- Inside a roller brush, this part passes the motor's torque to the brush's core tube and seals off the motor.
- Torque: 4 N m steady, 8 N m peak, both ways, at 300 rpm.
- Datum: its face towards the motor.
- Shaft: 14 mm, 26 mm long from the datum, with a 5 × 5 × 20 key and an M5 thread in its end.
- Tube: aluminium, 80 mm outside, 76 mm inside. Two opposite slots, 8.7 mm wide, are centred 18 mm from the datum and let the tube shift 2 mm each way.
- Water gets in through the slots and must not reach the motor.
- The motor has to come out again for repair, and nothing may stand proud of the tube.
- 100 a year.

The drive must transmit torque yet come apart, so the heads of two radial M5 cap screws sit in the tube's slots. The tube can still shift lengthwise. Each head takes 8 / (2 × 0.039) = 103 N at peak.

The screws seat on flats 34.8 mm from the axis, which puts the tops of their 5 mm heads at 39.8 mm, just under the tube's surface. Their threads run 11.5 mm deep and stop well short of the bore.

The hub is turned from 6061-T6, 75.2 mm across and 26 mm long to match the shaft, with a broached 5.05 mm keyway. At peak the key's flank sees about 1,140 N on 30 mm², or 38 MPa.

An O-ring groove, 71.2 mm at its root and 4.2 mm wide, lies between the motor and the slots. It squeezes a 3 mm ring by a fifth. The keyway runs right through, so a sealing washer under the shaft's end screw has to close it.

The part in CadQuery (millimetres):

```python
"""Drive hub."""

import cadquery as cq

PITCH = {3: 0.5, 4: 0.7, 5: 0.8, 6: 1, 8: 1.25, 10: 1.5}  # ISO metric coarse
DRIVE_SCREW = 18
HEAD_SEAT = 34.8
HEAD_HOLE = 8.7
CORE_TAP = 11.5
CORE_HUB_D = 75.2
RING_ROOT_D = 71.2
RING_AT = 4.5
RING_W = 4.2
BRUSH_SHAFT = 14
DRIVE_HUB_L = 26
KEYWAY = 5.05


def core_screw_holes(body, z, d=5, head=5):
    """Head recesses with blind threads, drilled three pitches deeper."""
    for s in (-1, 1):
        top = cq.Workplane(cq.Plane(origin=(0, s * (HEAD_SEAT + head), z), xDir=(1, 0, 0), normal=(0, s, 0)))
        body = body.copyWorkplane(top).cboreHole(d, HEAD_HOLE, head, head + CORE_TAP)
        body = body.copyWorkplane(top).hole(round(d - PITCH[d], 1), head + CORE_TAP + 3 * PITCH[d])
    return body


r, bore, root = CORE_HUB_D / 2, BRUSH_SHAFT / 2, RING_ROOT_D / 2
hub = (
    cq.Workplane("XZ")
    .polyline([
        (bore, 0),
        (r - 1, 0),
        (r, 1),
        (r, RING_AT),
        (root, RING_AT),
        (root, RING_AT + RING_W),
        (r, RING_AT + RING_W),
        (r, DRIVE_HUB_L - 1),
        (r - 1, DRIVE_HUB_L),
        (bore, DRIVE_HUB_L),
    ])
    .close()
    .revolve(360, (0, 0, 0), (0, 1, 0))
)
hub = hub.cut(cq.Workplane("XY").box(bore + 2.3, KEYWAY, DRIVE_HUB_L, centered=(False, True, False)))  # DIN 6885 keyway
hub = core_screw_holes(hub, DRIVE_SCREW)

result = hub
```
